We need the middle section of a survey catamaran's hull, 40 a year: a closed float that joins bow and stern and carries the deck. Datum is its centre on the widest line, x forward, z up.

The end sections meet it at x ±562, 250 wide, 95 up and 190 down. Each drops in a tongue from above, 240 long, 68 wide and 150 at its head when measured at z 37, narrowing downward by 1 degree a side, reaching z −125, and z −175 within the first 90. Its shoulders stand 176 from the seam at z −100 and 196 at z 80. Behind them go two wedges, 16 thick at z −100, drawn down by M6 screws at x ±392, y ±54.

Deck legs, 60 wide, stand on both sides with faces 210 apart and feet at z 5. Pins of 16 cross at x ±440, z 37, with up to 700 N each. Seams bend with about 200 N m. Salt water, sun, beaching.

The float must be closed, yet pins, tongues and screws pass right through it. Rotomoulded HDPE makes that in one piece: each opening is a tunnel or slot with its own 5 mm wall, so no pin, tongue or screw opens the hollow. Forty a year justify a mould, and HDPE takes beaching.

Each slot gives the tongue 2 mm of play and narrows downward by 1 degree a side, so the tongue seats as it drops. Its hooks lie about 160 from the seam, which leaves room for the wedges. The floor stops at z −125, but near the seam it opens through the keel, so the tongue's deep root can pass. The root keeps its 2 mm of play there and bears on nothing; it ties the tongue to the keel of its own end section, not just to the flat end wall.

The aft pin tunnel is 17 round. The forward one is 27 long, because shrinkage varies over the 880 pitch. Pockets 72 wide with flats 208.4 apart let the legs pass. The screw heads sit in 24 mm recesses with their seat at z −150, clear of the ground. A 20 mm hole in the deck takes a vent.

The model, in CadQuery:

```python
"""Hull middle."""

import math
import cadquery as cq

UP = (0, 0, 1)
SIDES = (-1, 1)
SEAM = 562
NOSE = 1238
HULL_HALF, HULL_UP, FULL_UP, HULL_EDGE = 125, 95, 2.8, 8
HULL_DOWN, FULL_DOWN, HULL_WALL = 190, 2.2, 5  # under water
MELT_R = 2  # the melt rounds the roots of the tunnels on the inside
TONGUE_W = 68
TONGUE_L = 240
TONGUE_DOWN = 125
TONGUE_PLAY = 2
ROOT_L = 90
ROOT_RAKE = 20
ROOT_R = 16
DOVETAIL_W, DOVETAIL_FROM, DOVETAIL_RAKE, DOVETAIL_R, DOVETAIL_DRAFT = 150, 160, 5, 12, 1  # tongue and slot narrow downward from the pin
SHOULDER_W, SLOT_MOUTH_R = (DOVETAIL_W - TONGUE_W) / 2, 16
HULL_WEDGE_T = 16
HULL_WEDGE_Z = -100
KEEL_SEAT, KEEL_RECESS, KEEL_TUNNEL = -150, 24, 8.5  # each wedge is drawn down by a screw that lies sunk in the keel
FLAT_Y = 104.2
POCKET_W = 72
STATION = 440
PIN_UP = 37
TUNNEL_D = 17
FORE_SLOT = 10
VENT_MIDDLE = 190
BOSS_D = 20


def polar(r, angle):
    return r * math.cos(math.radians(angle)), r * math.sin(math.radians(angle))


def slope(angle):
    return math.tan(math.radians(angle))


def outline(corners, grow):
    """A wire through corners (x, y) or (x, y, radius), larger all round by grow."""
    wire = cq.Wire.makePolygon([cq.Vector(c[0], c[1], 0) for c in corners], close=True)
    for x, y, *own in corners:
        if own:
            corner = min(wire.Vertices(), key=lambda v: (v.Center() - cq.Vector(x, y, 0)).Length)
            wire = wire.fillet2D(own[0], [corner])
    return wire.offset2D(grow, "intersection")[0] if grow else wire


def hull_section(x, half, up, down):
    edges = []
    for high, power in ((up, FULL_UP), (-down, FULL_DOWN)):
        turns = [math.pi * k / 14 for k in range(15)]
        reach = [(abs(math.cos(t)) ** power + abs(math.sin(t)) ** power) ** (-1 / power) for t in turns]
        points = [cq.Vector(x, half * r * math.cos(t), high * r * math.sin(t)) for t, r in zip(turns, reach)]
        step = high * math.pi / 14
        edges.append(cq.Edge.makeSpline(points, tangents=[cq.Vector(0, 0, step), cq.Vector(0, 0, -step)], parameters=list(range(15)), scale=False))
    return cq.Wire.assembleEdges(edges)


def nose_lines(x):
    """Half width, deck height and keel depth at x from the seam."""
    u = min(x / NOSE, 1)
    return HULL_HALF * math.sqrt(1 - u ** 2) * (1 - 0.3 * u ** 2), HULL_UP * math.sqrt(1 - u ** 5), HULL_DOWN * math.sqrt(1 - u ** 2.6)


def nose_row(x, wall):
    """The same three lines, one wall further in."""
    ball = [polar(wall, angle) for angle in range(0, 90, 2)]
    return [min(nose_lines(x + ahead)[i] - less for less, ahead in ball) for i in range(3)]


def dovetail(grow, z):
    """The plan of a slot or tongue from the seam at the height z, larger all round by grow."""
    half = [
        (40, TONGUE_W / 2),
        (-DOVETAIL_FROM, TONGUE_W / 2, DOVETAIL_R),
        (-DOVETAIL_FROM - SHOULDER_W * slope(DOVETAIL_RAKE), DOVETAIL_W / 2, DOVETAIL_R),
        (-TONGUE_L, DOVETAIL_W / 2, DOVETAIL_R),
    ]
    corners = half + [(x, -y, *rest) for x, y, *rest in reversed(half)]
    return outline(corners, grow + (z - PIN_UP) * slope(DOVETAIL_DRAFT)).translate(cq.Vector(0, 0, z))


def tongue_side(grow, down, play=0):
    """The side view of a slot or tongue from the seam, larger all round by grow: the floor, and the root that goes down from it."""
    knee, back = -ROOT_L - play, -TONGUE_L - 40
    return outline([
        (back, -TONGUE_DOWN),
        (knee, -TONGUE_DOWN, ROOT_R),
        (knee + (down - TONGUE_DOWN) * slope(ROOT_RAKE), -down, ROOT_R),
        (60, -down),
        (60, 2 * HULL_UP),
        (back, 2 * HULL_UP),
    ], grow)


def wedge_feet():
    """From the seam: the middle (x, y) of each wedge's thin end."""
    hook = TONGUE_PLAY + (HULL_WEDGE_Z - PIN_UP) * slope(DOVETAIL_DRAFT)
    feet = []
    for s in SIDES:
        x, y = polar(hook - HULL_WEDGE_T / 2, s * DOVETAIL_RAKE)
        feet.append((x - DOVETAIL_FROM - SHOULDER_W / 2 * slope(DOVETAIL_RAKE), y + s * (TONGUE_W + SHOULDER_W) / 2))
    return feet


def slot_core(wall):
    """The room of a slot's core, larger all round by wall."""
    plans = [dovetail(TONGUE_PLAY + wall, z) for z in (-HULL_DOWN - 40, HULL_UP + 30)]
    side = (
        cq.Workplane(obj=tongue_side(wall, HULL_DOWN + 30, TONGUE_PLAY))
        .toPending()
        .extrude(2 * HULL_HALF)
        .rotate((0, 0, 0), (1, 0, 0), 90)
        .translate((0, HULL_HALF, 0))
    )
    core = cq.Workplane(obj=cq.Solid.makeLoft(plans, True)).intersect(side)
    return (
        core.faces("|Z").faces(">Z[1]").edges()
        .filter(lambda e: e.Center().x < -DOVETAIL_FROM)
        .fillet(HULL_EDGE + wall)
    )


def keel_pins(wall):
    """The room of the pins that form recess and tunnel for the wedges' screws, larger all round by wall."""
    recess, foot = KEEL_RECESS / 2 + wall, -HULL_DOWN - 30
    pin = (
        cq.Workplane(origin=(0, 0, foot))
        .circle(recess)
        .extrude(KEEL_SEAT + wall - foot)
        .faces(">Z").edges()
        .fillet(3 + wall)
        .union(
            cq.Workplane(origin=(0, 0, KEEL_SEAT))
            .circle(KEEL_TUNNEL / 2 + wall)
            .extrude(3 - TONGUE_DOWN - KEEL_SEAT)
        )
    )
    if wall:
        pin = pin.edges().filter(lambda e: abs(e.Center().z - KEEL_SEAT - wall) < 0.1).fillet(2 * MELT_R)
    return [
        pin.translate((SEAM + x, y, 0)).rotate((0, 0, 0), (0, 0, 1), angle).val()
        for angle in (0, 180) for x, y in wedge_feet()
    ]


def tunnel(x, d, slot, wall):
    """The room of a mould's pin, larger all round by wall."""
    pin = cq.Workplane("XZ", origin=(x, 2 * HULL_HALF, PIN_UP))
    if slot:
        pin = pin.slot2D(slot + d + 2 * wall, d + 2 * wall)
    else:
        pin = pin.circle(d / 2 + wall)
    return pin.extrude(4 * HULL_HALF).val()


def middle_tunnels(wall):
    return [tunnel(-STATION, TUNNEL_D, 0, wall), tunnel(STATION, TUNNEL_D, FORE_SLOT, wall)]


def strap_pocket(x, side, wall):
    grow = wall * math.tan(math.radians(22.5))
    return (
        cq.Workplane("XZ", origin=(x, side * (FLAT_Y - wall), 62))
        .rect(POCKET_W + 2 * grow, 120 + 2 * grow)
        .workplane(offset=-side * 30)
        .rect(POCKET_W + 2 * (grow + 30), 120 + 2 * (grow + 30))
        .loft()
    )


def touches(edge, skin):
    """Whether the middle of the edge lies on the skin."""
    return cq.Vertex.makeVertex(*edge.positionAt(0.5).toTuple()).distance(skin) < 0.01


def hull_middle_body(wall):
    core = slot_core(wall).translate((SEAM, 0, 0))
    fork = (
        cq.Workplane(origin=(0, 0, -HULL_DOWN - 5))
        .box(2 * (SEAM - wall), 2 * HULL_HALF + 60, HULL_DOWN + HULL_UP + 10, centered=(True, True, False))
        .cut(core)
        .cut(core.rotate((0, 0, 0), (0, 0, 1), 180))
    )
    fork = (
        fork.edges()
        .filter(lambda e: abs(e.Center().x) > SEAM - wall - 1 and abs(e.Center().y) < TONGUE_W and -HULL_DOWN < e.Center().z < HULL_UP)
        .fillet(SLOT_MOUTH_R - wall)
    )

    section = hull_section(-SEAM - 10, *nose_row(0, wall))
    middle = cq.Workplane(obj=cq.Solid.extrudeLinear(section, [], cq.Vector(2 * SEAM + 20, 0, 0))).intersect(fork)
    middle = (
        middle.edges()
        .filter(lambda e: abs(e.Center().x) > 10 and (e.startPoint() - e.endPoint()).normalized().cross(cq.Vector(UP)).Length > 0.1)
        .fillet(HULL_EDGE - wall)
    )
    for x in SIDES:
        for side in SIDES:
            middle = middle.cut(strap_pocket(x * STATION, side, wall))

    pins = cq.Compound.makeCompound(middle_tunnels(wall) + keel_pins(wall))
    hull_skin = cq.Compound.makeCompound(middle.faces().vals())
    pin_skin = cq.Compound.makeCompound(pins.Faces())
    middle = middle.cut(pins)
    if wall:
        # the rims where the pins pass through the skin of the hull
        middle = middle.edges().filter(lambda e: touches(e, pin_skin) and touches(e, hull_skin)).fillet(MELT_R)
    return middle


vent = cq.Workplane(origin=(VENT_MIDDLE, 0, HULL_UP + 1)).circle(BOSS_D / 2).extrude(-2 * HULL_WALL)

result = hull_middle_body(0).cut(hull_middle_body(HULL_WALL)).cut(vent)
```
